- The right hand of a human-shaped serving robot. It should look as if it holds the tray, palm up, but carry none of its weight.
- Datum: the end of the forearm skin, on the arm's axis; x forward, z up.
- The arm's steel tube, 25 mm in diameter, reaches to x = 28. It has a pilot hole for a 4.2 mm tapping screw at x = 13, driven from above; the hole leans 2.7° from upright, its top towards the robot's middle.
- The forearm's skin is 46 mm across where it ends and about 41 mm inside. The hand must centre it.
- Above: a metal frame at z = 29 back from x = 25, and the tray's underside at z = 38.
- The tray's front edge crosses the axis at x = 105; its rim ends at z = 72. The arm toes in by 5°, so the edge lies at x = 107 by the innermost finger; outward of the axis the tray's corner, of 56 mm radius, curves away.
- Guests will touch and tug it; wiped daily.
- 120 a year.

The fingers could leave a mould that opens up and down, but the tube's bore needs a sliding core and the thick palm would sink unless it were hollowed, and 120 a year do not pay for such a mould. The hand is printed in PETG in one piece, then filled and painted.

The palm starts as a 46 mm square with 21 mm corners, nearly round, and widens to about 78 mm at the knuckles. It is flush with the forearm except at those four corners, which stand about 0.7 mm proud and are sanded down before painting. Its highest point is about 33 mm above the axis, so the tray passes over it with about 5 mm to spare. Four fingers of 17 mm diameter turn up in front of the tray, the innermost about 5 mm clear of its edge and the outermost about 13 mm, where the tray's corner curves away. Their tips end between 52 and 59 mm, below the rim. At 18 mm apart from middle to middle, the fingers would leave slits of 1 mm that neither sandpaper nor a cloth can reach. They stand 16 mm apart, so that they merge, and the grooves between them are rounded with filler. The thumb lies along the outer side.

A spigot of 40 mm diameter and 8 mm length centres the forearm's skin. The tube enters a 25.4 mm bore, which takes sideways tugs. One screw takes the pull; its head sinks into a 9 mm recess and bears on about 4 mm of plastic above the tube.

The part in CadQuery (millimetres):

```python
"""Right hand."""

import math
import cadquery as cq

UPPER_ANGLE = 28
FORE_L = 290
FORE_TOE = 5
HAND_SPIGOT = (40, 8)
PALM = [(0, 46, 46, 0), (25, 52, 46, 2), (50, 66, 39, 10), (75, 77, 29, 18), (96, 78, 22, 17)]  # along, wide, thick, raised
FINGER_D, FINGERS = 17, [(-24, 54), (-8, 59), (8, 58), (24, 52)]  # across, height of the tip; close enough to merge, and the grooves are filled
TUBE_D = 25
TUBE_END = 318
WRIST_SCREW = 13


def sind(a):
    return math.sin(math.radians(a))


def cosd(a):
    return math.cos(math.radians(a))


def digit(joints, d):
    """A finger with one knuckle and a round tip."""
    bone = cq.Wire.makePolygon([cq.Vector(*j) for j in joints]).fillet(d)
    way = cq.Vector(*joints[1]) - cq.Vector(*joints[0])
    return (
        cq.Workplane(cq.Plane(origin=joints[0], normal=way))
        .circle(d / 2)
        .sweep(bone)
        .faces(cq.selectors.NearestToPointSelector(joints[-1]))
        .edges()
        .fillet(0.45 * d)
    )


def make_left_hand():
    """Palm up, fingers curled round the tray's front edge: x forward, y outward."""
    sections = []
    for x, wide, thick, raised in PALM:
        outline = cq.Workplane("YZ", origin=(x, 0, raised)).rect(wide, thick).val()
        sections.append(outline.fillet2D(0.46 * thick, outline.Vertices()))
    hand = cq.Workplane(obj=cq.Solid.makeLoft(sections))

    for y, tip in FINGERS:
        hand = hand.union(digit([(78, y, 17), (120, y, 15), (121, y, tip)], FINGER_D))
    hand = hand.union(digit([(36, 10, 8), (62, 40, 16), (88, 47, 20)], FINGER_D + 2))

    spigot_d, spigot_l = HAND_SPIGOT
    hand = hand.union(cq.Workplane("YZ").circle(spigot_d / 2).extrude(-spigot_l))
    hand = hand.cut(
        cq.Workplane("YZ", origin=(-spigot_l, 0, 0))
        .circle((TUBE_D + 0.4) / 2)
        .extrude(spigot_l + TUBE_END - FORE_L + 1)
    )
    hand = hand.edges("<X").chamfer(1)

    screw = cq.Workplane(
        cq.Plane(
            origin=(WRIST_SCREW, 0, 0),
            xDir=(1, 0, 0),
            normal=(0, -sind(UPPER_ANGLE) * sind(FORE_TOE), cosd(UPPER_ANGLE)),
        )
    )
    hand = hand.cut(screw.circle(4.5 / 2).extrude(40))
    return hand.cut(screw.workplane(offset=17).circle(9 / 2).extrude(20))


result = make_left_hand().mirror("XZ")
```
